The deck closes the top of a robot's round base and carries the turning arm through a reducer hung beneath it. The origin is the vertical axis. The base has a recess 185 across and 7 deep, six M4 threads on a 174 circle from 30°, and a 4 mm dowel at (−87, 0). The reducer has a nose 72 across and 6 high, and six M4 screws on an 82 circle from 30°. A motor hangs on four M4 studs at (±40, −32) and (±40, −62).

The turret turns 1 mm above, so nothing but its stop may stand up. That is an 8 mm pin at (82, 0), which takes 550 N at 5.5 above the deck. A 3 mm setting pin passes at (0, 60). Two M5 screws under the turret, 66 from the axis and 50° apart, must be tightened from below. The arm brings 60 N m of tilt and 45 N m of twist. Output is 50 a year.

The deck is a 7 mm disc milled from 6061 plate, 184.9 across to drop into the recess. It stays bare, as it lies hidden and is mostly fits.

The stop pin settles the thickness. With 7 mm of grip, 550 N at 5.5 above the face presses about 85 MPa on the hole's edge, well under the alloy's yield. The same 7 mm gives the reducer's M4 screws enough thread. Their friction must carry 45 / 0.041 = 1100 N, or 183 N a screw.

The reducer's nose centres in a 72.02 bore. The screws to the base are sunk 4.3, so that their heads stay below the turret, and 2.7 is left under them. Three curved windows, 22 wide at a radius of 68 and 60° apart, let a driver up to the turret's screws. The dowel hole is a slip fit, so the deck lifts out for service.

The part in build123d (millimetres):

```python
"""Base deck. z is measured up from the base's underside, so the deck lies from 131 to 138."""

import math
from collections import namedtuple
from dataclasses import dataclass
from build123d import *

ZERO_PIN = 3
ZERO_AT = {"J1": (60, 90), "J2": (46, 45), "J3": (42, 320), "J4": (26, 180), "J5": (35, 90), "J6": (26, 0)}  # radius and angle in the deck, the lids and the reducers' flanges
PITCH = {2.5: 0.45, 3: 0.5, 4: 0.7, 5: 0.8, 6: 1, 10: 1.5}
CLEARANCE = {2.5: 2.9, 3: 3.4, 4: 4.5, 5: 5.5, 6: 6.6}  # ISO 273, medium
COUNTERBORE = {2.5: 5, 3: 6, 4: 7.5, 5: 9.5}
COUNTERSINK = 2.24  # ISO 10642, times the thread
HEAD_SUNK = 0.3
LEAD_IN = 0.5
PRESS, SLIP = 0.02, 0.02  # a dowel's hole under and over its size
SPIGOT_PLAY = 0.04  # taken off each spigot
Stop = namedtuple("Stop", "pin length stands buffer buffer_l")  # a steel pin that stands so far up in a polyurethane sleeve, which runs in a groove
BASE_STOP = Stop(8, 16, 9, 18, 10)
DRUM_TOP = 138
DRUM_SCREW_R = 87
DRUM_DOWEL = 4
DECK_D, DECK_T, WINDOW_R, WINDOW_W, WINDOW_SPAN, DECK_WINDOWS = 185, 7, 68, 22, 34, (60, 120, 180)
J1_STOP_R = 82
Reducer = namedtuple("Reducer", "d front flange length body nose output bolts circle output_circle screw shaft bore reach fixing")
SIZE_20 = Reducer(d=90, front=10, flange=14, length=40, body=66, nose=72, output=62, bolts=6, circle=82, output_circle=50, screw=4, shaft=30, bore=21, reach=52, fixing="behind")
SIZE_11 = Reducer(d=60, front=2, flange=12, length=30, body=45, nose=0, output=44, bolts=6, circle=52, output_circle=36, screw=3, shaft=18, bore=14, reach=40, fixing="front")
REDUCER = {
    "J1": SIZE_20,
    "J2": SIZE_20._replace(shaft=10, bore=0, reach=74.5),
    "J3": Reducer(d=80, front=3, flange=14, length=32, body=60, nose=0, output=56, bolts=6, circle=70, output_circle=44, screw=4, shaft=8, bore=0, reach=44, fixing="tapped"),
    "J4": SIZE_11,
    "J5": Reducer(d=50, front=3, flange=11, length=22, body=36, nose=0, output=32, bolts=4, circle=43, output_circle=24, screw=3, shaft=6, bore=0, reach=32, fixing="tapped"),
    "J6": SIZE_11._replace(flange=7.5, length=23.5, shaft=12, bore=5, reach=30.5),
}
J1_POSTS = [(x, y) for x in (-40, 40) for y in (-32, -62)]


def polar(radius, angle, centre=(0, 0)):
    return centre[0] + radius * math.cos(math.radians(angle)), centre[1] + radius * math.sin(math.radians(angle))


def circle_of(count, diameter, start=0):
    return [polar(diameter / 2, start + 360 * k / count) for k in range(count)]


def above(points, z, frame=Location()):
    """Places on a face at height z that looks up."""
    return [frame * Pos(x, y, z) for x, y in points]


def below(points, z, frame=Location()):
    """Places on a face at height z that looks down."""
    return [frame * Pos(x, y, z) * Rot(180, 0, 0) for x, y in points]


@dataclass
class Holes:
    """Like holes; each runs down the z of its place. kind: clear, counterbored, countersunk, tapped, reamed, seat, flat or plain."""

    kind: str
    places: list
    size: float
    depth: float
    through: bool = True
    sink: float = 0
    pitch: float = 0

    def __post_init__(self):
        if self.kind == "counterbored":
            self.sink = self.sink or self.size + HEAD_SUNK
        if self.kind == "tapped":
            self.pitch = self.pitch or PITCH[self.size]

    @property
    def core(self):
        return round(self.size - self.pitch, 2)

    @property
    def drilled(self):
        return self.depth + 3 * self.pitch

    def seats(self, lift=0):
        """Where the heads bear, or what stands that far above them."""
        return [place * Pos(0, 0, lift - self.sink) for place in self.places]


DOWN = (Align.CENTER, Align.CENTER, Align.MAX)


def drill(table):
    """Cuts a table of holes in the part that is being built."""
    for h in table.values():
        with Locations(*h.places):
            if h.kind == "counterbored":
                CounterBoreHole(CLEARANCE[h.size] / 2, COUNTERBORE[h.size] / 2, h.sink, h.depth)
            elif h.kind == "countersunk":
                CounterSinkHole(CLEARANCE[h.size] / 2, COUNTERSINK * h.size / 2, h.depth, 90)
            elif h.kind == "seat":
                Cylinder(h.size / 2, h.depth, align=DOWN, mode=Mode.SUBTRACT)
                Cone(h.size / 2, h.size / 2 + LEAD_IN, LEAD_IN, align=DOWN, mode=Mode.SUBTRACT)
            else:
                Cylinder((CLEARANCE[h.size] if h.kind == "clear" else h.size) / 2, h.depth, align=DOWN, mode=Mode.SUBTRACT)
                if h.kind == "tapped" and not h.through:
                    Cylinder(h.core / 2, h.drilled, align=DOWN, mode=Mode.SUBTRACT)


def discs(points, diameter):
    with BuildSketch() as shape:
        with Locations(*points):
            Circle(diameter / 2)
    return shape.sketch


def arc_slot(radius, start, end, width):
    with BuildSketch() as shape:
        with BuildLine() as line:
            CenterArc((0, 0), radius, start, end - start)
        SlotArc(line.wire(), width)
    return shape.sketch


def slab(shape, z0, z1, mode=Mode.ADD, plane=Plane.XY):
    """Extrudes a sketch between two heights, in the part that is being built."""
    extrude(plane.offset(z0) * shape, z1 - z0, dir=plane.z_dir, mode=mode)


def rim(part, z):
    return part.faces().filter_by(Plane.XY).sort_by(lambda f: abs(f.center().Z - z))[0].outer_wire().edges()


DECK_BOTTOM = DRUM_TOP - DECK_T


def flange_bolts(joint):
    return circle_of(6, REDUCER[joint].circle, 30)


def zero_point(joint, turn=0, centre=(0, 0)):
    """Where the zero pin stands; turn: from the link that ZERO_AT is given in to the other one."""
    return [polar(ZERO_AT[joint][0], ZERO_AT[joint][1] + turn, centre)]


DRUM_SCREWS = circle_of(6, 2 * DRUM_SCREW_R, 30)
DRUM_DOWELS = [(-DRUM_SCREW_R, 0)]  # it clocks the deck, and so the stop and the setting pin, to the base
DECK_HOLES = {
    "reducer seat": Holes("seat", below([(0, 0)], DECK_BOTTOM), SIZE_20.nose + SLIP, DECK_T),
    "reducer screws": Holes("tapped", below(flange_bolts("J1"), DECK_BOTTOM), 4, DECK_T),
    "drum screws": Holes("counterbored", above(DRUM_SCREWS, DRUM_TOP), 4, DECK_T),
    "posts": Holes("tapped", below(J1_POSTS, DECK_BOTTOM), 4, DECK_T),
    "stop pin": Holes("reamed", above([(J1_STOP_R, 0)], DRUM_TOP), BASE_STOP.pin - PRESS, DECK_T),
    "drum dowel": Holes("reamed", below(DRUM_DOWELS, DECK_BOTTOM), DRUM_DOWEL + SLIP, DECK_T),
    "zero pin": Holes("reamed", below(zero_point("J1"), DECK_BOTTOM), ZERO_PIN, DECK_T),
}

with BuildPart() as deck:
    slab(discs([(0, 0)], DECK_D - 2 * SPIGOT_PLAY), DECK_BOTTOM, DRUM_TOP)
    chamfer(rim(deck, DECK_BOTTOM), LEAD_IN)
    for angle in DECK_WINDOWS:  # the driver reaches the turret's toe screws through these
        slab(arc_slot(WINDOW_R, angle - WINDOW_SPAN / 2, angle + WINDOW_SPAN / 2, WINDOW_W), DECK_BOTTOM, DRUM_TOP, Mode.SUBTRACT)
    drill(DECK_HOLES)

result = deck.part
```
